- Two 2 mm cover sheets meet edge to edge on a flat, sloping wing of a moving shield. This part joins them from behind and keeps their faces level.
- Datum: the seam's centre on the sheets' rear face.
- Each sheet has one 4.5 mm hole for an M4 button screw, 16 mm from the seam: one above, one below.
- The screws are 8 mm long and go in from outside; nobody can hold a nut behind.
- Free depth behind the sheets: 16 mm. The flat wing is about 95 mm wide.
- It carries only handling knocks and the sheets' own weight; outdoors behind a wiper seal.
- Two per machine, 200 a year.

With no access from behind, the strip has to carry the threads itself. At 4 mm thick it gives M4 screws 4 / 0.7 = 5.7 turns. An 8 mm screw passes 2 mm of sheet and the full thread, and stands out 2 mm, well inside the free depth.

The strip is laser-cut from flat 5052-H32, the same alloy as sheet covers commonly use, then drilled and tapped through. It needs no bend.

It measures 24 x 56 mm. The two holes are 32 mm apart, which leaves 12 mm from each hole to the nearest end and side. Each sheet therefore bears on 28 mm of strip, enough to keep the edges level at the seam. Corners are rounded to 4 mm. The part is symmetrical, so it can't be fitted upside down.

The model, in FreeCAD:

```python
"""Lap strip."""

import FreeCAD as App
import Part
from FreeCAD import Vector

SIDES = (-1, 1)

LAP = (24, 56, 4)
LAP_PITCH = 32

w, h, t = LAP

# M4 tapped through, at the thread's major diameter
lap_holes = [Part.makeCylinder(4 / 2, t, Vector(0, s * LAP_PITCH / 2, 0)) for s in SIDES]

strip = Part.makeBox(w, h, t, Vector(-w / 2, -h / 2, 0))
strip = strip.makeFillet(4, [e for e in strip.Edges if e.BoundBox.ZLength > t / 2])
strip = strip.cut(lap_holes)

result = strip
Part.show(result)
```
